Two of these ears stand on a teapot's shoulder and carry its folding overhead handle, so 600 are needed a year. Sizes are from the pot's axis and the table. The shoulder falls from 106.5 mm height at 45.5 mm radius to 98 mm at 52.5 mm. The handle's flat tab turns against the ear's inner face, 47.5 mm out, on a radial pin of 2.3 mm diameter at 112.5 mm height. The pin's head, 9.5 mm across, has its underside 50.2 mm out; a wave washer, 6 mm across and 0.7 mm high as fitted, must sit beneath it and press. Snatching up the full pot pulls each pin up with 25 N and inward with up to 6 N. The ear is joined to the shoulder by heat and silver-plated.

The foot has to follow a sloping, curved shoulder, so I cast the lug to shape in phosphor bronze, which stays strong after brazing. The eye is then reamed to 2.5 mm. That leaves 0.2 mm of play on the pin, of which the plating takes some.

The plate is 2.5 mm thick, ending 0.2 mm short of the pin's head. The washer needs 0.7 mm, so it sits in a pocket 6.6 mm across and 0.5 mm deep. The head hides the pocket.

The lug is 9 mm wide and narrows to 6 mm at its top. At the foot, 25 N acting 2.5 mm off the plate's middle and 6 N acting 10 mm up give at most 125 N·mm. On a section modulus of 9.4 mm³ that is 13 MPa. The sloping foot offers the braze about 35 mm².

The model, in FreeCAD:

```python
"""Lug."""

import FreeCAD as App
import Part
from FreeCAD import Vector

BODY_R = 60
BOTTOM_Z = 3.5
NECK_R, NECK_TOP = 37.2, 114.5
FLANK = [(38.5, BOTTOM_Z), (47, 22.5), (54, 42.5), (BODY_R, 66), (BODY_R, 77),  # radius, height
         (57.5, 88), (52.5, 98), (45.5, 106.5), (NECK_R, 113)]
PIVOT_X, PIVOT_Z = 47.5, 112.5  # where tab and lug meet
PLATE = 2.5
LUG_TOP = 120.5
EAR_W = 9
EAR_TAPER = 4.5
PAD_W = 6
EYE_D = 2.5
WASHER_T = 0.5
POCKET_D = 6.6  # takes the washer, in the lug under the rivet's head
FIELD = (22.5, 97)


def ear(low, top):
    """A pivot plate seen along the pin, tapered at its top."""
    side = [(EAR_W / 2, low), (EAR_W / 2, top - EAR_TAPER), (PAD_W / 2, top)]
    return side + [(-y, z) for y, z in reversed(side)]


def face(x, points):
    """A flat face across X from its (y, z) corners."""
    corners = [Vector(x, y, z) for y, z in points]
    return Part.Face(Part.makePolygon(corners + corners[:1]))


body = face(0, [(0, BOTTOM_Z), *FLANK, (NECK_R, NECK_TOP), (0, NECK_TOP)]).revolve(
    Vector(0, 0, 0), Vector(0, 0, 1), 360
)

plate = face(PIVOT_X, ear(FIELD[1], LUG_TOP)).extrude(Vector(PLATE, 0, 0))
eye = Part.makeCylinder(EYE_D / 2, PLATE, Vector(PIVOT_X, 0, PIVOT_Z), Vector(1, 0, 0))
pocket = Part.makeCylinder(
    POCKET_D / 2, WASHER_T, Vector(PIVOT_X + PLATE - WASHER_T, 0, PIVOT_Z), Vector(1, 0, 0)
)

result = plate.cut(body).cut(eye).cut(pocket).removeSplitter()
Part.show(result)
```
